A robot's pedestal is a drum round a central column. Design the part that closes the drum's top. Dealers' fitters step on it to reach the robot's connections.

Requirements, from the pedestal's vertical axis:
- The column passes through, with an outside diameter of 760 mm, and is welded to this part.
- The drum's skin, 1,320 mm outside and 6 mm thick, ends under this part and is welded to it from outside.
- A removable panel, 3 mm thick, lies on the front of the skin. Its top edge is 22 mm below this part, which should shelter it from falling lint.
- One foot may put 1 kN anywhere between column and skin.
- 300 a year, painted.

A flat ring does the whole job, laser-cut from 10 mm S235 like the steel it is welded to. Its bore is 764 mm. At 760 mm, the column's own outside diameter, it would have no clearance, and the ring wouldn't go down over a column that is even slightly oval or oversize. The weld to the column, run all round, closes the 2 mm gap.

The outside is 1,336 mm, so the ring stands 8 mm proud of the skin. That edge gives the outside fillet weld a ledge to run under, and it reaches 5 mm beyond the face of the front panel.

Between column and skin the plate spans 274 mm. Taken as a simply supported strip as wide as its span, a 1 kN foot gives 1,000 × 274 / 4 / 4,570 = 15 MPa. No stiffeners are needed under it.

There are no holes, so lint can't fall through into the drum. The ring is painted with the finished weldment.

The model, in FreeCAD:

```python
"""Pedestal deck."""

import FreeCAD as App
import Part
from FreeCAD import Vector

DECK_T = 10
DECK_D = 1336
COLUMN_D = 760
COLUMN_GAP = 2  # all round, so that the ring goes down over the column; the weld closes it

deck = Part.makeCylinder(DECK_D / 2, DECK_T)
deck = deck.cut(Part.makeCylinder(COLUMN_D / 2 + COLUMN_GAP, DECK_T))

result = deck
Part.show(result)
```
